Please design the lower cover of a micro servo. It protects the circuit board and takes its heat, about 1.7 W in a stall. Body 12 x 23 mm; z = 0 is the underside and the seam is at z = 8.2.

The board is a slot shape, 9.6 x 21.1 mm, underside at z = 1.9, with pins down to z = 1.5. A soft thermal pad 1.75 mm thick under it should be squeezed by about a quarter. The motor, 11.95 mm in diameter at y = -5, ends at z = 2.7. The case above has a 0.6 mm lip of 5.25 mm radius about y = 5.65.

Four M1.4 screws at (±4.85, ±10.35) bear at z = 1.1; their heads, 2 mm across and 1 mm high, must not stand out below. A rubber lead grommet at the +y end fills z = 5.5 to 8.2, 4.7 mm wide, flaring to 5.5 over the last 1 mm. 2,000 a year.

Heat and thin walls both point to metal. At this volume I mill it from 6061-T6: inside and outline first, then the underside in soft jaws.

The pad fixes the floor. With its top at z = 0.6 the gap to the board is 1.3 mm, a squeeze of 26 %.

Above z = 1.5 the room is a slot of 5.3 mm radius, which takes the board and gives the lip 0.05 mm a side. Below that it narrows to 4.85 mm. The screw heads sit in corner reliefs 1.1 mm high, and at full width only 0.2 mm of metal would be left between relief and room. Narrowed, it is 0.65 mm.

The motor is nearly as wide as the body, so its 12 mm bore breaks through the sides. Windows 3.5 mm wide, from z = 2.5 up, turn the feather edges into clean ones. The grommet's notch is open at the seam, so the cover slips over the wired grommet.

The model, in FreeCAD:

```python
"""Bottom cover."""

import FreeCAD as App
import Part
from FreeCAD import Vector

CASE_W = 12
CASE_L = 23
CORNER_R = 0.6
FOOT_CHAMFER = 0.2
SEAM_Z = 8.2  # bottom cover to middle case
ROOM_R, ROOM_Y = 5.3, 5.65  # radius and end centres of the oval room
FLOOR_Z = 0.6
LEDGE_R, LEDGE_Z = 4.85, 1.5  # the room narrows under the board, past the screw heads
LEAD_IN = 0.2
WINDOW_W, WINDOW_Z = 3.5, 2.5
RELIEF, RELIEF_H, RELIEF_BLEND = 2.4, 1.1, 0.4
SCREW_CLEAR = 1.5
SCREW_INSET = 1.15
SCREW_X, SCREW_Y = CASE_W / 2 - SCREW_INSET, CASE_L / 2 - SCREW_INSET
SCREW_SPOTS = [(sx * SCREW_X, sy * SCREW_Y) for sy in (-1, 1) for sx in (-1, 1)]
STAGE_CENTRES = [5, 5.5, 5.5, 6]
OUTPUT_Y = CASE_L / 2 - 5.5
CENTRE_Y = OUTPUT_Y - STAGE_CENTRES[3]  # shaft of the third gear, on which the first gear turns
MOTOR_Y = CENTRE_Y - STAGE_CENTRES[0]
MOTOR_BORE = 12
WIRE_Z = 6.85
GROMMET_W = 4.7
GROMMET_MOUTH, GROMMET_FLARE_L = 5.5, 1  # it ends flush with the case, in a notch that widens outward
GROMMET_H = 2 * (SEAM_Z - WIRE_Z)


def block(w, l, h, y=0, z=0):
    return Part.makeBox(w, l, h, Vector(-w / 2, y - l / 2, z))


def upright_edges(shape):
    return [e for e in shape.Edges if e.BoundBox.ZLength > 0.1]


def case_block(z, h):
    case = block(CASE_W, CASE_L, h, z=z)
    return case.makeFillet(CORNER_R, upright_edges(case))


def oval(r, z, h):
    right = Part.LineSegment(Vector(r, -ROOM_Y, z), Vector(r, ROOM_Y, z))
    back = Part.Arc(Vector(r, ROOM_Y, z), Vector(0, ROOM_Y + r, z), Vector(-r, ROOM_Y, z))
    left = Part.LineSegment(Vector(-r, ROOM_Y, z), Vector(-r, -ROOM_Y, z))
    front = Part.Arc(Vector(-r, -ROOM_Y, z), Vector(0, -ROOM_Y - r, z), Vector(r, -ROOM_Y, z))
    outline = Part.Wire([c.toShape() for c in (right, back, left, front)])
    return Part.Face(outline).extrude(Vector(0, 0, h))


def foot_block():
    """The underside, between the four reliefs for the screw heads."""
    foot = block(CASE_W, CASE_L - 2 * RELIEF, RELIEF_H)
    foot = foot.fuse(block(CASE_W - 2 * RELIEF, CASE_L, RELIEF_H)).removeSplitter()

    def on_rim(e):
        c = e.CenterOfMass
        return abs(c.x) > CASE_W / 2 - 1e-4 or abs(c.y) > CASE_L / 2 - 1e-4

    foot = foot.makeFillet(RELIEF - SCREW_INSET, [e for e in upright_edges(foot) if not on_rim(e)])
    foot = foot.makeFillet(RELIEF_BLEND, [e for e in upright_edges(foot) if on_rim(e)])
    return foot.makeChamfer(FOOT_CHAMFER, [e for e in foot.Edges if e.BoundBox.ZMax < 1e-4])


def notch_side():
    """The +x flank of the grommet's notch, from the room outward."""
    return [(GROMMET_W / 2, ROOM_Y + ROOM_R / 2), (GROMMET_W / 2, CASE_L / 2 - GROMMET_FLARE_L), (GROMMET_MOUTH / 2, CASE_L / 2)]


def notch_block():
    points = notch_side() + [(-x, y) for x, y in reversed(notch_side())]
    outline = Part.makePolygon([Vector(x, y, SEAM_Z) for x, y in points + points[:1]])
    return Part.Face(outline).extrude(Vector(0, 0, -GROMMET_H))


cover = foot_block().fuse(case_block(RELIEF_H, SEAM_Z - RELIEF_H)).removeSplitter()

# room for the board
cover = cover.cut(oval(LEDGE_R, FLOOR_Z, LEDGE_Z - FLOOR_Z))
cover = cover.cut(oval(ROOM_R, LEDGE_Z, SEAM_Z - LEDGE_Z)).removeSplitter()
room_rim = [e for e in cover.Edges
            if e.BoundBox.ZMin > SEAM_Z - 1e-3
            and abs(e.CenterOfMass.x) < ROOM_R + 0.1
            and abs(e.CenterOfMass.y) < ROOM_Y + ROOM_R]
cover = cover.makeChamfer(LEAD_IN, room_rim)

# motor bore with its windows, notch for the grommet, screw holes
bore = Part.makeCylinder(MOTOR_BORE / 2, SEAM_Z, Vector(0, MOTOR_Y, WINDOW_Z))
windows = block(CASE_W + 2, WINDOW_W, SEAM_Z, MOTOR_Y, WINDOW_Z)
cover = cover.cut(bore.fuse(windows).removeSplitter())
cover = cover.cut(notch_block())
for x, y in SCREW_SPOTS:
    cover = cover.cut(Part.makeCylinder(SCREW_CLEAR / 2, SEAM_Z, Vector(x, y, 0)))

result = cover.removeSplitter()
Part.show(result)
```
